- Closes the grease chamber over the reducer in a robot arm's joint. The arm has two such joints, with the same seat.
- The seat in the arm, from its outer face: a recess 78.4 mm wide and 3 mm deep, then a step 41 mm wide and 1.2 mm deeper for an O-ring 38 x 1.5, then a 36 mm bore.
- Four M3 threads lie in the recess's floor on a 68 mm circle.
- The reducer's screw heads lie in the same floor, sunk at least 0.5 mm below it, and must be covered.
- Nothing may stand proud of the arm's face.
- The cap turns with the arm; grease must stay in whichever way the joint faces.
- 80 a year.

Since both joints share one seat, one cap does for both. It is turned from 6061-T6, then faced and drilled on the mill, and anodised.

The disc is 78 mm across, 0.2 mm clear all round, and 3 mm thick, so it lies flush and covers the reducer's screws. Its flat underside squeezes the 1.5 mm O-ring into the 1.2 mm step, by 0.3 mm or 20%.

A spigot 35.8 mm across and 3 mm long centres the cap. It passes the O-ring's step and enters the 36 mm bore by 1.8 mm; a chamfer helps it in.

Four countersunk M3 screws keep the face smooth. Their 90° seats go 1.7 mm deep and leave 1.3 mm of metal under the heads.

The part in CadQuery (millimetres):

```python
"""Joint cap. z = 0 is the disc's underside, on the recess's floor; the arm's outer face is at z = 3, and the spigot points to -z."""

import cadquery as cq

CLEAR = {3: 3.4, 4: 4.5, 5: 5.5, 6: 6.6, 8: 9.0}
GREASE_BORE = 36
CAP_D = 78
CAP_T = 3
CAP_CIRCLE = 68

CAP_OUTLINE = [(GREASE_BORE - 1.2, -3), (GREASE_BORE - 0.2, -2.5), (GREASE_BORE - 0.2, 0), (CAP_D, 0), (CAP_D, CAP_T)]

result = (
    cq.Workplane("XZ")
    .polyline([(d / 2, z) for d, z in [(0, -3), *CAP_OUTLINE, (0, CAP_T)]])
    .close()
    .revolve(360, (0, 0), (0, 1))
    .faces(">Z")
    .workplane(origin=(0, 0, CAP_T))
    .polarArray(CAP_CIRCLE / 2, 0, 360, 4)
    .cskHole(CLEAR[3], 6.72, 90)
)
```
